An electrical cabinet's door needs something to close against along its latch edge. This part carries the seal there, catches the latch and holds the door switch. 300 a year.

Datums: depth from the door's outer face, y from its latch edge toward the hinge, z from its mid-height. The door is 568 high, and its folded edge is 22 deep.
- The cabinet wall's inner face is at depth 2.5; its opening starts at y -2.
- The foam seal, 10 wide and 6 thick, lies at y 4.5 to 14.5 and should be squeezed to 4.
- The latch body starts at y 43. Its cam turns in at depth 28.5 and reaches to y 9.
- The switch has an M12 barrel and points at the door at y 24, z 250.
- Top and bottom seal angles start at y 36, and their outer faces lie 6.5 beyond the door's ends.

Latch and seal together pull with less than 100 N. Dust must stay out.

The seal squeezed to 4 mm puts its seat at depth 22 + 4 = 26, and the cam bears at 28.5. That leaves 2.5 mm for the metal, so I fold an angle from 2.5 mm S235.

One leg stands 23.5 mm in from the wall, with its inner face at y -4, behind the edge of the opening. The other is 40 mm wide inside and ends at y 36. It holds the seal, leaves 7 mm to the latch body and gives the cam 27 mm of overlap.

The switch goes through a 12.5 mm hole in the wide leg, beside the seal and not under it. The length is 568 + 2 × 6.5 = 581 mm, so the ends finish flush with the angles above and below. Those angles only start at y 36, so a plain angle here would let dust in: each end would be open between the wall and the wide leg, 40 × 23.5 mm, outside the seal. A 2.5 mm plate of that size therefore sits inside each end, flush with it, with one corner rounded to 2.5 mm for the bend. It is welded all round, to both legs, the wall and the seal angle, and clears the door by 6.5 - 2.5 = 4 mm. Laser and brake make angle and plates without tooling. The keeper is coated together with the wall it is welded to.

CAD program (CadQuery, mm):

```python
"""Door keeper. The upright of the rebate; the latch cam turns in behind it, and it carries the door switch.

x = 0 is the wall's inner face, at depth 2.5, and x points out of the cabinet; y = 0 lies 4 before the door's latch edge, at y -4 in the brief;
z = 0 is the door's mid-height.
"""

import cadquery as cq

PASS_PLAY = 0.5
LEG_T = 2.5
DOOR_H = 568
DOOR_FOLD = 22
KEEPER_W = 40
KEEPER_T = 2.5
KEEPER_BACK = 4
SEAL_GAP = 4
INTERLOCK_Y = 28
INTERLOCK_Z = 250
INTERLOCK_THREAD = 12
LATCH_DEEP = DOOR_FOLD + SEAL_GAP + KEEPER_T


def rebate(width, length):
    """The angle that carries the door's seal."""
    deep = DOOR_FOLD + SEAL_GAP - LEG_T
    inside = (-deep, 0)
    outside = (-deep - KEEPER_T, -KEEPER_T)
    return (
        cq.Workplane("XY", origin=(0, 0, -length / 2))
        .polyline([
            (0, 0),
            inside,
            (-deep, width),
            (-deep - KEEPER_T, width),
            outside,
            (0, -KEEPER_T),
        ])
        .close()
        .extrude(length)
        .edges(cq.selectors.NearestToPointSelector((*inside, 0)))
        .fillet(KEEPER_T)
        .edges(cq.selectors.NearestToPointSelector((*outside, 0)))
        .fillet(2 * KEEPER_T)
    )


def end_plate(width, z):
    """Shuts an end of the angle against dust, from the wall to the wide leg; one corner is rounded for the bend."""
    deep = DOOR_FOLD + SEAL_GAP - LEG_T
    return (
        cq.Workplane("XY", origin=(-deep / 2, width / 2, z))
        .box(deep, width, KEEPER_T)
        .edges(cq.selectors.NearestToPointSelector((-deep, 0, z)))
        .fillet(KEEPER_T)
    )


interlock_hole = (
    cq.Workplane("YZ")
    .center(INTERLOCK_Y, INTERLOCK_Z)
    .circle((INTERLOCK_THREAD + PASS_PLAY) / 2)
    .extrude(-LATCH_DEEP)
)

end_z = DOOR_H / 2 + KEEPER_BACK + KEEPER_T / 2  # middle of the end plates, which finish flush with the angle

result = (
    rebate(KEEPER_W, DOOR_H + 2 * (KEEPER_BACK + KEEPER_T))
    .union(end_plate(KEEPER_W, end_z))
    .union(end_plate(KEEPER_W, -end_z))
    .cut(interlock_hole)
)
```
